One shape must insulate both ends of a stepper motor's stator, each reaching half-way into the 33 mm stack. Datum: stack end face z = 0, +z outwards; mm from the shaft axis.

- Eight poles: necks 6.8 wide, slot bottoms of two flats at 24.5 that meet at R2 in mid-slot, with R0.5 beside the necks, shoe backs starting at 19.4; stator bore 35 stays clear
- Each pole takes 17 turns of 0.6 wire in four layers of 0.64, laid by a needle
- At one end, 16 bought pins, 0.8 x 5.5, stand in pairs 2.6 apart, centred on each slot at 24.8
- A board 0.8 thick, 50 across flats with a 37 bore, rests at z = 4.4; pins pass it by 1, with 1.7 of height below it for wire wraps; lead ties 1.2 wide loop round it at the middle of two poles
- End covers: octagonal room 51.4 across flats, narrowing 3° a side, round a hub 35.8 across that widens 3° a side; 8.5 deep at the end with the pins, less 0.25 for an insulating film, and 6.3 deep at the other
- 120 °C, 48 V, flame-retardant
- 100,000 a year

Glass-filled PBT takes 120 °C and soldering near by, and is injection moulded. Eight slot liners, 16.2 mm long, leave 0.6 mm between the two insulators. Each wall is 1.12 mm at the root and thins to about 0.84 mm at the tip with 0.5° of draft on both faces. That costs some winding room, but the long tip fills and draws.

A 0.9 mm plate covers the stack end, with R0.7 edges where the wire bends over the poles. Four layers reach 3.46 mm, so the guards behind the pole shoes are 3.6 mm high and keep wire out of the bore. Short rim walls rise to 4.4 mm to carry the board.

Posts 2.7 mm high leave the 1.7 mm for the wraps. Their 0.76 mm holes grip the pins over 1.9 mm, so the pins end 1.1 mm above the board. The posts are simply unused at the other end.

The model, in build123d:

```python
"""Slot insulator."""

import math
from build123d import *

LENGTH = 54
BELL = 10.5  # length of each end bell
STACK = LENGTH - 2 * BELL
BORE = 35
POLES = 8
POLE_TEETH = 6
ROTOR_TEETH = 50
TOOTH_W = 0.92
NECK = 6.8
SHOE_TIP = 19.3  # radius behind the tips of a pole shoe
SHOE_BACK = 19.4  # axis to where the neck begins
SLOT_BOTTOM = 24.5
SLOT_R = 0.5
SLOT_CORNER_R = 2
TOOTH_ANGLE = 360 / ROTOR_TEETH
POLE_ANGLE = 360 / POLES
LINER = 1.15
LINER_PLAY = 0.03  # at the root: a push fit
LINER_LENGTH = STACK / 2 - 0.3
LINER_LIP = 1.1  # half the gap that the winding needle passes
MOULD_DRAFT = 0.5
PLATE = 0.9
PLATE_R = 0.7  # the edge that the wire bends over
PLATE_RELIEF = 0.25  # behind each slot, for the first turn
RIM = 25  # axis to the outer flats
RIM_H = 4.4
RIM_WALL = 0.9
RIM_FROM, RIM_TO = 1.2, 4.5  # each side of a pole; a lead tie passes in the middle, and the wire at the ends
PLATE_BORE = 36.8
GUARD_AT, GUARD_W, GUARD_H, GUARD_ARC = 19, 0.9, 3.6, 28  # keeps the wire out of the bore
ROOT_R = 0.25
POST_W, POST_H = 2.4, 2.7  # behind each slot, for two terminal pins
PIN_AT, PIN_PITCH = 24.8, 2.6
PIN_D = 0.8
PIN_DEPTH, PIN_GRIP = 1.9, 0.04


def polar(radius, angle):
    return radius * math.cos(math.radians(angle)), radius * math.sin(math.radians(angle))


def slope(angle):
    return math.tan(math.radians(angle))


def rounded_path(corners):
    """Lines and arcs through corners (point, radius); the first and last have no radius."""
    edges, here = [], Vector(corners[0][0])
    for (before, _), (corner, radius), (after, _) in zip(corners, corners[1:], corners[2:]):
        corner = Vector(corner)
        back, on = (Vector(before) - corner).normalized(), (Vector(after) - corner).normalized()
        reach = radius / slope(back.get_angle(on) / 2)
        edges.append(Edge.make_line(here, corner + back * reach))
        here = corner + on * reach
        if radius:
            edges.append(Edge.make_tangent_arc(corner + back * reach, -back, here))
    return Wire([*edges, Edge.make_line(here, corners[-1][0])])


def rounded_face(corners):
    """A flat face through corners (x, y, radius)."""
    middle = ((corners[0][0] + corners[-1][0]) / 2, (corners[0][1] + corners[-1][1]) / 2)
    face = Face(rounded_path([(middle, 0), *(((x, y), r) for x, y, r in corners), (middle, 0)])).clean()
    return face if face.normal_at().Z > 0 else -face


def octagon(flats, radius):
    with BuildSketch() as shape:
        RegularPolygon(flats, POLES, major_radius=False, rotation=POLE_ANGLE / 2)
        fillet(shape.vertices(), radius)
    return shape.sketch


def drafted(outline, start, end, angle):
    """An outline raised from z = start to end, its sides leaning in by the angle on the way."""
    base = Plane(origin=(0, 0, start), z_dir=(0, 0, end - start))
    with BuildPart() as block:
        extrude(Plane.XY.offset(start) * outline, amount=abs(end - start), dir=base.z_dir)
        draft(block.faces().filter_by(Plane.XY, reverse=True), base, angle)
    return block.part


SHOE_ANGLE = TOOTH_ANGLE * (POLE_TEETH - 1) / 2 + math.degrees(TOOTH_W / BORE)  # half a pole shoe


def about_slot(corners):
    """Corners beside the first pole, then their mirror images beside the second."""
    c, s = polar(1, POLE_ANGLE)
    return corners + [(x * c + y * s, x * s - y * c, r) for x, y, r in reversed(corners)]


def slot_inset(gap, radius):
    """Corners of a slot's wall moved in by a gap: lip, shoe, yoke. The lip stands LINER_LIP off the slot's middle."""
    tip, back = Vector(polar(SHOE_TIP, SHOE_ANGLE)), Vector(SHOE_BACK, NECK / 2)
    along = (tip - back).normalized()
    start = back + Vector(along.Y, -along.X) * gap
    across = Vector(polar(1, POLE_ANGLE / 2 - 90))
    lip = start + along * ((LINER_LIP - start.dot(across)) / along.dot(across))
    shoe = start + along * ((NECK / 2 + gap - start.Y) / along.Y)
    bottom = SLOT_BOTTOM - gap
    side = about_slot([(lip.X, lip.Y, 0), (shoe.X, shoe.Y, radius), (bottom, NECK / 2 + gap, radius)])
    return side[:3] + [(bottom, bottom * slope(POLE_ANGLE / 2), SLOT_CORNER_R - gap)] + side[3:]


def post_places():
    """Behind each slot, with y along the post."""
    return [Rot(0, 0, (slot + 0.5) * POLE_ANGLE) * Pos(PIN_AT, 0) for slot in range(POLES)]


def pin_places(pole):
    """The pins that take the start and the end of a pole's coil."""
    return [tuple(Vector(PIN_AT, -side * PIN_PITCH / 2).rotate(Axis.Z, (pole + side / 2) * POLE_ANGLE))[:2] for side in (-1, 1)]


def all_pin_places():
    return [place for pole in range(POLES) for place in pin_places(pole)]


inside, outside = slot_inset(LINER, 0), slot_inset(LINER_PLAY, SLOT_R)
lip = Vector(polar(BORE / 2, POLE_ANGLE / 2)) + Vector(polar(LINER_LIP, POLE_ANGLE / 2 - 90))
back = SLOT_BOTTOM - LINER + PLATE_RELIEF
side = [(lip.X, lip.Y, 0), *inside[:2], (back, NECK / 2 + LINER, 0)]
window = about_slot(side)
window.insert(len(side), (back, back * slope(POLE_ANGLE / 2), 0))
with BuildPart() as insulator:
    # plate on the end of the stack, rounded where the wire bends over it
    with BuildSketch():
        add(octagon(RIM, SLOT_CORNER_R))
        Circle(PLATE_BORE / 2, mode=Mode.SUBTRACT)
        with PolarLocations(0, POLES):
            add(rounded_face(window), mode=Mode.SUBTRACT)
    extrude(amount=PLATE)
    neck = math.dist(side[2][:2], side[3][:2])
    fillet([edge for edge in insulator.edges().group_by(Axis.Z)[-1] if math.isclose(edge.length, neck)], PLATE_R)
    # rim, which carries the board
    with BuildSketch(Plane.XY.offset(PLATE)):
        with PolarLocations(RIM - RIM_WALL / 2, POLES), GridLocations(0, RIM_FROM + RIM_TO, 1, 2):
            RectangleRounded(RIM_WALL, RIM_TO - RIM_FROM, ROOT_R)
    extrude(amount=RIM_H - PLATE, taper=MOULD_DRAFT)
    # a guard behind each pole shoe
    with BuildSketch(Plane.XY.offset(PLATE)):
        with PolarLocations(0, POLES):
            SlotArc(Edge.make_circle(GUARD_AT, start_angle=-GUARD_ARC / 2, end_angle=GUARD_ARC / 2), GUARD_W)
    extrude(amount=GUARD_H - PLATE, taper=MOULD_DRAFT)
    # posts for the terminal pins, which are fitted at one end of the stator only
    with BuildSketch():
        with Locations(*post_places()):
            SlotCenterToCenter(PIN_PITCH, POST_W, rotation=90)
    extrude(amount=POST_H, taper=MOULD_DRAFT)
    with Locations(*((*place, POST_H) for place in all_pin_places())):
        Hole((PIN_D - PIN_GRIP) / 2, PIN_DEPTH)
    # slot liners
    liner = drafted(rounded_face(outside + slot_inset(LINER, ROOT_R)[::-1]), 0, -LINER_LENGTH, MOULD_DRAFT)
    with PolarLocations(0, POLES):
        add(liner)

result = insulator.part
```
